Two flat sides form the frame of each robot forearm; design them, 160 a year in all.

Heights count from the wrist's axis. Their inner faces are 46 mm apart.
- At 0 the wrist turns in a bush, 8 mm outside, 4 mm long.
- At 84 the outer side holds the same bush for a crank; the inner side holds an actuator with four M3 on a 22 mm circle.
- At 46 and 56 a cross-piece has M3 threads.
- At 115 a hub carries two 4 mm dowels, 11 mm to each side of the middle, and M3 threads 4.5 mm to each side. The hub's top is at 120.

A conical cover surrounds everything, 57 mm inside at 26 and 66 mm at 135. Between 26 and 32 its ribs stand 16.8 mm apart, one on each edge of the side.

At worst each side takes 500 N at the wrist's axis, across the forearm in its own plane.

500 N at 115 is 57.5 N m at the hub. The dowels, 22 apart, take it with 2.6 kN each, which presses 163 N/mm² on a 4 mm plate. Across the row of four holes the bending stress is at most about 170. Both call for 7075, which yields near 500, and 4 mm is also the bush's length.

The plate tapers as the moment does. It is 31 wide at the hub and 16.6 at the wrist, where it passes between the ribs with 0.1 on each side, 0.05 at their upper end, and fits inside the cone.

I give every plate all the holes, so one part serves inner and outer sides of both arms. The dowel holes are 4.02, free on the pins, and the screws only hold the plate on. All M3 holes are countersunk from outside, to keep the heads within the cover. Milling outline and bores in one setting keeps wrist, crank and dowels true to each other; then the plate is turned over and faced.

The model, in OpenSCAD:

```openscad
// Forearm plate, drawn as the outer side. The wrist's axis, height 0 in the brief, is at z = -492; x = 0 is midway between the two sides.

$fn = 96;
eps = 0.01;

TURN_Z = -367;
WRIST_Z = -492;
DOWEL_FREE = 4.02;
PLATE_X = [23, 27];
PLATE_HALF = 8.3;
HUB_Z = TURN_Z - 10;
HUB_BOLT_Y = 4.5;
HUB_DOWEL_Y = 11;
HUB_BOLTS = [[-HUB_BOLT_Y, HUB_Z], [HUB_BOLT_Y, HUB_Z]];
HUB_DOWELS = [[-HUB_DOWEL_Y, HUB_Z], [HUB_DOWEL_Y, HUB_Z]];
PLATE_CORNER_Y = 12.5;
A6_Z = -408;
WRIST_PIVOTS = [[0, WRIST_Z], [0, A6_Z]];  // of wrist and crank
WRIST_REAR_PCD = 22;
BUSH_D = 8;
BRIDGE_BOLTS = [[0, A6_Z - 28], [0, A6_Z - 38]];
CLEAR = 3.4;  // M3

inner = PLATE_X[0];
outer = PLATE_X[1];

function bolt_circle(pcd, count, start = 0, centre = [0, 0]) =
    [for (i = [0 : count - 1])
        let (angle = start + 360 * i / count)
        centre + pcd / 2 * [cos(angle), sin(angle)]];

// The taut outline round circles [u, v, radius].
module taut(circles) {
    hull()
        for (c = circles)
            translate([c[0], c[1]]) circle(c[2]);
}

module bore(diameter, at) {
    for (p = at)
        translate([p[0], p[1], inner - eps])
            cylinder(d = diameter, h = outer - inner + 2 * eps);
}

// A 45 degree cone that opens a bore to the mouth's diameter at the outer face.
module flare(diameter, mouth, at) {
    depth = (mouth - diameter) / 2;
    for (p = at)
        translate([p[0], p[1], outer - depth])
            cylinder(d1 = diameter, d2 = mouth + 2 * eps, h = depth + eps);
}

// Holes for ISO 10642 screws.
module countersink(size, at) {
    bore(CLEAR, at);
    flare(CLEAR, 2.24 * size, at);
}

module lead_in(diameter, at) {
    flare(diameter, diameter + 0.8, at);
}

// Drawn in (y, z), with the thickness along x.
rotate([90, 0, 90])
    difference() {
        translate([0, 0, inner])
            linear_extrude(outer - inner) {
                taut([
                    [0, WRIST_Z + 32, PLATE_HALF],
                    [10, A6_Z - 8, 3],
                    [PLATE_CORNER_Y, TURN_Z - 8, 3],
                    [-PLATE_CORNER_Y, TURN_Z - 8, 3],
                    [-10, A6_Z - 8, 3]
                ]);
                taut([[0, WRIST_Z, PLATE_HALF], [0, A6_Z, PLATE_HALF]]);
            }
        bore(BUSH_D, WRIST_PIVOTS);
        lead_in(BUSH_D, WRIST_PIVOTS);
        bore(DOWEL_FREE, HUB_DOWELS);
        countersink(3, concat(HUB_BOLTS, BRIDGE_BOLTS, bolt_circle(WRIST_REAR_PCD, 4, 45, [0, A6_Z])));
    }
```
